Top of an outrunner's turning bell. Heights from the motor's mounting face.
- Steel ring: bore 56.9, outside 60.7, upper end at 24.3; must stay tight at -20 °C.
- Fourteen magnets inside it, 9.5 wide, 2 thick, upper ends at 22.5, pushed in from below; they need even spacing.
- Shaft: 6.02 from 28 to 37.1, with a 7.2 flange from 38 to 39.3.
- A shim 8 across at 27.5 carries the cap on the upper bearing, whose fixed tube is 21 across and ends at 27.
- Fixed coils reach 28.3, between 13 and 25 from the axis.
- Propeller: flat seat at 39.5, two M3 screws 12 apart that may reach down to 28.
- Loads: 44 N upward, 0.84 N m, 14,500 rpm either way.
- It must draw air up past the coils and keep rain off the bearing.
- 3,000 a year.

The spigot for the ring and the shaft bore decide how true the bell runs, so both are cut in one chucking from 6061-T6 bar. The spigot is 56.99, 0.09 over the ring's bore; at -20 °C aluminium gives up about 0.025 of that. Fourteen pockets, 9.7 wide and 2 deep, leave fingers that space the magnets and take their torque. The pocket floors stop them at 22.55.

A closed deck 1 thick keeps out rain from above, and an 18 mm hub covers the bearing. Under the deck seven radial ribs, 1.6 wide and 5 high, form a fan that works both ways round. The ceiling at 31 clears the coils by 2.7.

Each passage has an outlet 4.5 high in the cone. A 14 mm slot cutter reaches it from above, with its shank beside the sloping wall. The propeller seat is 20 across, and its M3 threads run through the hub.

The model, in CadQuery:

```python
"""Cap. Heights as in the motor."""

from math import cos, radians, sin, sqrt
import cadquery as cq

BODY_D, BODY_H = 60.7, 39.5
SHAFT_D = 6
EDGE = 0.3  # broken edges and small lead-ins
LEAD_IN = 0.5
M3 = 3
UPPER_BEARING = (SHAFT_D, 15, 5, 8.9, 12)  # 696-2Z/C3
UPPER_Z = 22
SHIM_T = 0.5
FACE_R = 0.8
TUBE_H = UPPER_Z + UPPER_BEARING[2]
CORE_D = 52
CORE_Z = 10.5
STACK = 12
SEAM_Z = 24.3
POLES, AIR_GAP, MAGNET_W, MAGNET_T, MAGNET_L = 14, 0.4, 9.5, 2, STACK
GLUE = 0.05
RING_BORE = CORE_D + 2 * (AIR_GAP + MAGNET_T + GLUE)  # the wall carries half a pole's flux at 2 tesla
BAND_Z, DECK_Z, DECK_D = 26.8, 37, 54.6
SPIGOT_D, SPIGOT_BORE, FINGER_L = RING_BORE + 0.09, 54.5, 2  # pressed into the ring, and still tight at -20 C
POCKET_Z, POCKET_W = CORE_Z + MAGNET_L + GLUE, MAGNET_W + 0.2  # the magnets slide in from the open end and stop on these floors
SPIGOT_Z = POCKET_Z - FINGER_L
RELIEF_D, RELIEF_Z = 56, 24
CEILING_Z, HUB_D, HUB_Z = 31, 18, TUBE_H + SHIM_T  # the hub covers the upper bearing and throws rain off it
RIBS, RIB_W, FAN_IN_D, FAN_OUT_D, FAN_R, DECK_T = 7, 1.6, 19, 52.4, 2.5, 1
OUTLET_Z, OUTLET_H, OUTLET_ANGLE = 30, 4.5, 13  # side outlets: the centres of their round ends lie this many degrees apart
OUTLET_END_D, OUTLET_END_R = 14, 31
SEAT_D = 20
PROP_PCD = 12
PROP_SCREWS = 2
FLANGE_D = 7.2
FLANGE_Z = 38
FLANGE_SEAT_D = FLANGE_D + 0.3  # a clearance: only the bore centres the shaft


def turned(x, y, angle):
    """The point (x, y), turned about the shaft."""
    a = radians(angle)
    return x * cos(a) - y * sin(a), x * sin(a) + y * cos(a)


def corner(x, y):
    """The corner of a sketch that lies nearest to the given point."""
    return cq.selectors.NearestToPointSelector((x, y, 0))


def fan_window():
    """The passage between two ribs, about +x."""
    r_in, r_out, w = FAN_IN_D / 2, FAN_OUT_D / 2, RIB_W / 2
    x_in, y_in = turned(sqrt(r_in**2 - w**2), -w, 180 / RIBS)
    x_out, y_out = turned(sqrt(r_out**2 - w**2), -w, 180 / RIBS)
    return (
        cq.Workplane("XY", origin=(0, 0, CEILING_Z))
        .moveTo(x_in, -y_in)
        .lineTo(x_out, -y_out)
        .threePointArc((r_out, 0), (x_out, y_out))
        .lineTo(x_in, y_in)
        .threePointArc((r_in, 0), (x_in, -y_in))
        .close()
        .extrude(DECK_Z - DECK_T - CEILING_Z)
        .edges("|Z")
        .fillet(FAN_R)
    )


def fan_outlet():
    r, a = OUTLET_END_D / 2, OUTLET_ANGLE / 2
    r_in, r_out = OUTLET_END_R - r, OUTLET_END_R + r
    return (
        cq.Workplane("XY", origin=(0, 0, OUTLET_Z))
        .moveTo(*turned(r_in, 0, -a))
        .threePointArc(turned(OUTLET_END_R, -r, -a), turned(r_out, 0, -a))
        .threePointArc((r_out, 0), turned(r_out, 0, a))
        .threePointArc(turned(OUTLET_END_R, r, a), turned(r_in, 0, a))
        .threePointArc((r_in, 0), turned(r_in, 0, -a))
        .close()
        .extrude(OUTLET_H)
    )


def cut_around(body, tool, count):
    """The body, cut by the tool at equal steps about the shaft."""
    for i in range(count):
        body = body.cut(tool.rotate((0, 0, 0), (0, 0, 1), i * 360 / count))
    return body


deck, seat = DECK_D / 2, FLANGE_SEAT_D / 2
half = (
    cq.Sketch()
    .polygon([
        (SPIGOT_BORE / 2, SPIGOT_Z), (SPIGOT_D / 2, SPIGOT_Z), (SPIGOT_D / 2, SEAM_Z), (BODY_D / 2, SEAM_Z), (BODY_D / 2, BAND_Z),
        (deck, DECK_Z), (SEAT_D / 2, DECK_Z), (SEAT_D / 2, BODY_H), (seat, BODY_H), (seat, FLANGE_Z), (SHAFT_D / 2, FLANGE_Z),
        (SHAFT_D / 2, HUB_Z), (HUB_D / 2, HUB_Z), (HUB_D / 2, CEILING_Z), (SPIGOT_BORE / 2, CEILING_Z), (SPIGOT_BORE / 2, HUB_Z),
        (RELIEF_D / 2, HUB_Z), (RELIEF_D / 2, BAND_Z), (SPIGOT_BORE / 2, RELIEF_Z), (SPIGOT_BORE / 2, SPIGOT_Z)])
    .vertices(corner(deck, DECK_Z))
    .fillet(FACE_R)
    .reset()
    .vertices(corner(SPIGOT_D / 2, SPIGOT_Z) + corner(SEAT_D / 2, BODY_H))
    .chamfer(LEAD_IN)
    .reset()
    .vertices(corner(BODY_D / 2, SEAM_Z) + corner(SHAFT_D / 2, FLANGE_Z) + corner(seat, BODY_H))
    .chamfer(EDGE)
    .reset()
)
cap = cq.Workplane("XZ").placeSketch(half).revolve(360, (0, 0, 0), (0, 1, 0))

# Fan passages under the deck
cap = cut_around(cap, fan_window(), RIBS)

# Propeller screws, tapped through the hub
screws = (
    cq.Workplane("XY", origin=(0, 0, HUB_Z - 1))
    .polarArray(PROP_PCD / 2, 0, 360, PROP_SCREWS)
    .circle(M3 / 2)
    .extrude(BODY_H - HUB_Z + 2)
)
cap = cap.cut(screws)

# An outlet in the side wall of each passage
cap = cut_around(cap, fan_outlet(), RIBS)

# Magnet pockets with lead-ins: the fingers left between them space the poles and carry the torque
pocket = (
    cq.Workplane("YZ", origin=(RING_BORE / 2, 0, 0))
    .polyline([
        (-POCKET_W / 2 - LEAD_IN, SPIGOT_Z), (POCKET_W / 2 + LEAD_IN, SPIGOT_Z), (POCKET_W / 2, SPIGOT_Z + LEAD_IN),
        (POCKET_W / 2, POCKET_Z), (-POCKET_W / 2, POCKET_Z), (-POCKET_W / 2, SPIGOT_Z + LEAD_IN)])
    .close()
    .extrude(MAGNET_T, both=True)
)
cap = cut_around(cap, pocket, POLES)

result = cap
```
